A radiometer's head sticks out through the side of a descent probe, and the gap round it must be closed so that cold gas doesn't blow through the electronics. There is hardly any pressure across the gap.

The probe's wall is a cylinder of 350 mm radius with an 88 mm port. Centred in the port is the head's round hood, 51 mm across. Two 3.3 mm lead sleeves run beside it, 30 mm from its axis, one on each side round the probe's girth. Further out, two cups on the hood reach 30 mm from the axis. The head is already bolted in, with its leads connected, when the closure goes on from outside. The wall is straight for 60 mm above and below the axis. We build one probe; say how many pieces you need for it.

Nothing in one piece slips on easily here: the cups are wider than the hood, and the leads are already connected. So the closure is split across the middle, along the line through both lead sleeves, and two equal halves are pushed in from either side.

Each half is 104 by 52 mm. Together they overlap the 88 mm port by 8 mm where it comes nearest their edges, which is room for the adhesive.

The half-round notch for the hood is cut to 50.6 mm, 0.4 mm under the hood's size, so the silicone grips it. Two small notches of 3.4 mm take the lead sleeves, and adhesive closes what play they leave.

With almost no pressure to bear, 2 mm of silicone is enough. It is laser-cut flat and simply laid over the wall's curve, so it needs no mould.

The part in FreeCAD (millimetres):

```python
"""Head boot. One half of the boot that lies on the fairing round the radiometer's hood."""

import math
import FreeCAD as App
import Part
from FreeCAD import Vector

BODY_R = 350
BOOT_W = 104
BOOT_T = 2
GRIP = 0.4
HEAD_LEAD_R = 30
HOOD_D = 51
THREAD = {2.5: (2.9, 4.5, 0.45), 3: (3.4, 5.5, 0.5), 4: (4.5, 7, 0.7), 5: (5.5, 8.5, 0.8), 6: (6.6, 10, 1), 8: (9, 13, 1.25), 10: (11, 16, 1.5), 12: (13.5, 18, 1.75)}


def curved(radius, thickness, width):
    """The section of a strip that lies on a curve of that radius, on top of the origin in the YZ plane."""
    half = math.asin(width / 2 / radius)
    inner, outer = [
        [Vector(0, r * math.sin(a), r * math.cos(a) - radius) for a in (-half, 0, half)]
        for r in (radius, radius + thickness)
    ]
    return Part.Face(Part.Wire([
        Part.Arc(*inner).toShape(),
        Part.makeLine(inner[2], outer[2]),
        Part.Arc(*reversed(outer)).toShape(),
        Part.makeLine(outer[0], inner[0]),
    ]))


BOOT_NOTCHES = [(HOOD_D - GRIP, 0), (THREAD[3][0], HEAD_LEAD_R), (THREAD[3][0], -HEAD_LEAD_R)]

boot = curved(BODY_R, BOOT_T, BOOT_W).extrude(Vector(BOOT_W / 2, 0, 0))
for d, y in BOOT_NOTCHES:
    boot = boot.cut(Part.makeCylinder(d / 2, BOOT_W, Vector(0, y, BOOT_W / 2), Vector(0, 0, -1)))

result = boot.removeSplitter()
Part.show(result)
```
